The shafts of this drum motor stand still while the drum and its lip seals turn round them. A sleeve on each shaft gives the seal its running track, because the shaft is soft stainless steel. Distances run outward from the circlip that stops the sleeve.

- Shaft: 16.99 mm, ground. The sleeve goes on from the outer end and must not turn or creep.
- Seal: 20 × 32 × 7 mm, double-lipped, lying from 1 to 8 mm. Its sprung lip runs at 3 mm and, at one end of the drum, can shift 1 mm either way. It is pushed on from outside after the sleeve, and again at each seal change.
- A turning ring with a 21 mm bore passes round the sleeve from 8.5 to 9.5 mm.
- A fixed labyrinth ring is pressed up against the sleeve at 10.7 mm.
- Speed 130 rpm, either way, for years.
- Oil on one side; water, grit and cleaning foam on the other.
- 8,000 a year.

Grit under a lip wears a groove, and a groove leaks. The track therefore has to be hard as well as rustproof, which points to 420 stainless, turned and hardened to 52 HRC. The 20 mm track is then plunge-ground. It runs straight for 8.5 mm from the circlip, so the sprung lip stays on it when the drum shifts.

The outer end tapers to 18 mm over 2.2 mm. A new seal slides up this slope; a square edge could cut or fold its lip. The taper also widens the gap to the turning ring, which is never less than 0.5 mm.

The bore is ground to 16.96 mm, about 0.03 mm tight on the shaft. This holds the sleeve still without a key and closes the path for oil beneath it. A small chamfer in the bore at the circlip end starts it on the shaft. The wall under the track is 1.5 mm.

The part in build123d (millimetres):

```python
"""Seal sleeve. z runs inward from the end of the drum's shell: the outer end is at z = 0.3, the circlip's face at z = 11."""

from build123d import *

MAIN_BEARING = (17, 40, 12)
MAIN_Z = 12
MAIN_JOURNAL = MAIN_BEARING[0] - 0.012
SLEEVE_CLIP_T = 1
END_FLOAT = 1  # the front main bearing locates the drum; the rear one slides so far each way on its shaft
MAZE_STEPS_Z = (-1, 1.5)
MAZE_CLEAR = END_FLOAT + 0.2
SLEEVE_D = 20
SLEEVE_NOSE_D, SLEEVE_NOSE_L = 18, 2.2  # ISO 6194 lead-in for the lip
SLEEVE_Z, SLEEVE_END = MAZE_STEPS_Z[1] - MAZE_CLEAR, MAIN_Z - SLEEVE_CLIP_T
SLEEVE_GRIP = 0.03


def section(points):
    """Half section of a round piece from (diameter, z) or (diameter, z, corner radius)."""
    with BuildSketch(Plane.XZ) as half:
        Polygon(*[(d / 2, z) for d, z, *_ in points], align=None)
        for d, z, *radius in points:
            if radius:
                fillet(half.vertices().sort_by_distance((d / 2, z, 0))[0], radius[0])
    return half.sketch.face()


SLEEVE_BORE = MAIN_JOURNAL - SLEEVE_GRIP
points = [(SLEEVE_BORE, SLEEVE_Z), (SLEEVE_NOSE_D, SLEEVE_Z), (SLEEVE_D, SLEEVE_Z + SLEEVE_NOSE_L), (SLEEVE_D, SLEEVE_END),
                   (SLEEVE_BORE + 0.6, SLEEVE_END), (SLEEVE_BORE, SLEEVE_END - 0.5)]

with BuildPart() as piece:
    revolve(section(points), Axis.Z)

result = piece.part
```
